The cover dresses the left drive wheel of a robotic mower and hides its axle screw, whose head ends 5.2 mm behind the wheel's outer face; it must come off again to reach that screw. A coloured plate lies behind it, flat at 7 mm behind the face, with a rim of 86.7 mm inner radius round the cover. Five pads on the plate must show. Seen from outside, with x along a radius and y counterclockwise, one pad has its corners at (27, 12.3), (65, 12.3), (63, 22), (29, 31) and (22, 20), rounded to 3 mm, and the rest follow every 72 degrees. The pads stand 2.8 mm high on the plate, and their sides lie at least 0.15 mm inside that outline. Beside each pad, the wheel has a slot from x = 40.6 to 49.4 and y = 9.5 to 12.4, with a catching edge on its outer side, 19 mm behind the face. The plate's slot in front of it runs on to y = 13.3, into the pad. It may stand 5 mm proud. Sun, mud and knocks; 20,000 a year.

It has to look like a wheel, snap on and survive being prised off. I make it a five-spoked disc of 86 mm radius in ASA, which stands sun. The walls are about 2 mm, and the back is hollow under hub and spokes, which also clears the screw's head. Between the spokes are dishes with a window for each pad. The centre stands 2.5 mm proud.

Five hooks reach through the slots, each 8 mm wide and 1.6 mm thick at its root. The barb has to bend back 0.7 mm over a free length of 13 mm: 1.5 x 1.6 x 0.7 / 13² = 1% strain, which ASA takes repeatedly. The barb's holding face is sloped, so a firm pull releases it.

Each hook stands at the edge of its window, with the barb under the opening. The front half of the mould reaches through there and forms the barb without a slide. The hook's flanks lean 4 degrees, so that the halves can shut along them.

The part in FreeCAD (millimetres):

```python
"""Left wheel cover."""

import math
import FreeCAD as App
import Part
from FreeCAD import Vector

SHUT_OFF = 4
CORNER_R = 1
RIB_Z = -19
COVER_R = 86
COVER_FLOOR = -5
COVER_ROOF = -2.3
COVER_WALL = 2
SPOKES = 5
SPOKE_HALF, SPOKE_TAPER, POCKET_R, POCKET_IN, POCKET_FLANK = 8.6, 0.076, 78, 22, 3.5
HOOK_X, HOOK_W, HOOK_Y, HOOK_T, BARB, BARB_RAMP = 45, 8, 12.3, 1.6, 0.8, 0.65
WINDOW = ((27, HOOK_Y), (65, HOOK_Y), (63, 22), (29, 31), (22, 20))


def outline(points):
    """A polygon as a face."""
    return Part.Face(Part.makePolygon([*points, points[0]]))


def turned(profile):
    """The solid of revolution of a profile of (radius, height) points."""
    return outline([Vector(r, 0, z) for r, z in profile]).revolve(Vector(0, 0, 0), Vector(0, 0, 1), 360)


def between(*wires):
    """The ruled solid through some wires."""
    return Part.makeLoft(list(wires), True, True)


def rib(x0, x1, y0, y1, z0, z1, draft=0.6):
    """A rib or pad with its root at z0, drafted toward z1."""
    lean = abs(z1 - z0) * math.tan(math.radians(draft))
    (x0, x1), (y0, y1) = sorted((x0, x1)), sorted((y0, y1))
    ends = []
    for z, k in ((z0, 0), (z1, lean)):
        corners = [Vector(x0 + k, y0 + k, z), Vector(x1 - k, y0 + k, z), Vector(x1 - k, y1 - k, z), Vector(x0 + k, y1 - k, z)]
        ends.append(Part.makePolygon([*corners, corners[0]]))
    return between(*ends)


def polar(shape, count):
    return [shape.rotated(Vector(0, 0, 0), Vector(0, 0, 1), 360 * k / count) for k in range(count)]


def pocket_outline(grow, z, hand):
    """The dish between two spokes."""
    half, edge, inside, outside = math.pi / SPOKES, SPOKE_HALF - grow, POCKET_IN - grow, POCKET_R + 0.6 * grow
    near = (inside - edge * math.sin(half)) / (math.cos(half) - SPOKE_TAPER * math.sin(half))
    far = math.sqrt(outside ** 2 - (edge - SPOKE_TAPER * outside) ** 2)
    a, b = (Vector(x, hand * (edge - SPOKE_TAPER * x), z) for x in (near, far))
    turn = App.Rotation(Vector(0, 0, 1), hand * 360 / SPOKES)
    d, c = (turn.multVec(Vector(p.x, -p.y, z)) for p in (a, b))
    middle = Vector(outside * math.cos(half), hand * outside * math.sin(half), z)
    return Part.Wire([
        Part.LineSegment(a, b).toShape(),
        Part.Arc(b, middle, c).toShape(),
        Part.LineSegment(c, d).toShape(),
        Part.LineSegment(d, a).toShape(),
    ])


def window_outline(grow, z, hand, radius=3):
    """The window with rounded corners, grown outward."""
    points = [Vector(x, hand * y, z) for x, y in WINDOW]
    corners = []
    for i, point in enumerate(points):
        first = (point - points[i - 1]).cross(Vector(0, 0, hand)).normalize()
        second = (points[(i + 1) % len(points)] - point).cross(Vector(0, 0, hand)).normalize()
        out = (first + second).normalize()
        centre = point - out * (radius / out.dot(first))
        corners.append([centre + way * (radius + grow) for way in (first, out, second)])
    edges = []
    for corner, following in zip(corners, corners[1:] + corners[:1]):
        edges.append(Part.Arc(*corner).toShape())
        edges.append(Part.LineSegment(corner[2], following[0]).toShape())
    return Part.Wire(edges)


def hook_taper(hand, inward, tip):
    """A hook narrows from its root, so that the mould can shut along its flanks."""
    return rib(HOOK_X - HOOK_W / 2, HOOK_X + HOOK_W / 2, hand * (HOOK_Y - inward), hand * (HOOK_Y + 4), COVER_FLOOR - COVER_WALL, tip, SHUT_OFF)


hand = 1

back, top = COVER_FLOOR - COVER_WALL, 2.5
hook = [(HOOK_Y - HOOK_T, back), (HOOK_Y - HOOK_T + 0.2, RIB_Z - 3.5), (HOOK_Y - 0.3, RIB_Z - 3.5), (HOOK_Y + BARB, RIB_Z - 1.2), (HOOK_Y + BARB, RIB_Z - BARB_RAMP), (HOOK_Y + 0.13, RIB_Z), (HOOK_Y, back)]

room = turned([(0, back), (COVER_R - 2, back), (COVER_R - 2.3, COVER_ROOF), (POCKET_R - 2, COVER_ROOF), (20, top + COVER_ROOF), (0, top + COVER_ROOF)])
room = room.cut(polar(between(pocket_outline(1.9, top - 1.5, hand), pocket_outline(1.9 - POCKET_FLANK, back, hand)), SPOKES))

dish = between(pocket_outline(0, top + 0.1, hand), pocket_outline(-POCKET_FLANK, COVER_FLOOR, hand))
dish = dish.makeFillet(CORNER_R, [e for e in dish.Edges if abs(e.CenterOfMass.z - COVER_FLOOR) < 0.01])

cover = turned([(0, back), (COVER_R, back), (COVER_R - 0.2, 0), (81, 0.7), (80.3, -0.3), (79.3, -0.3), (POCKET_R, 0.2), (20, top), (0, top)])
cover = cover.cut(polar(dish, SPOKES))
cover = cover.cut(room)

# the hollow corners around the flat rim of the roof, without its shallow bend toward the hub
roof_edges = [
    e for e in cover.Edges
    if all(abs(v.Z - COVER_ROOF) < 0.01 for v in e.Vertexes)
    and max(math.hypot(v.X, v.Y) for v in e.Vertexes) > POCKET_R - 1.9
]
cover = cover.makeFillet(CORNER_R, roof_edges)

cover = cover.cut(polar(between(window_outline(0.05, back, hand), window_outline(0.25, COVER_FLOOR, hand)), SPOKES))

bar = outline([Vector(0, hand * y, z) for y, z in hook]).extrude(Vector(2 * HOOK_X, 0, 0))
cover = cover.fuse(polar(bar.common(hook_taper(hand, 5, RIB_Z - 4)), SPOKES)).removeSplitter()

# the root of each hook, on the side toward the spoke
root_r = math.hypot(HOOK_X, HOOK_Y - HOOK_T)
root_edges = [
    e for e in cover.Edges
    if all(abs(v.Z - back) < 0.01 for v in e.Vertexes)
    and abs(math.hypot(e.CenterOfMass.x, e.CenterOfMass.y) - root_r) < 0.01
]
cover = cover.makeFillet(HOOK_T / 2, root_edges)

result = cover
Part.show(result)
```
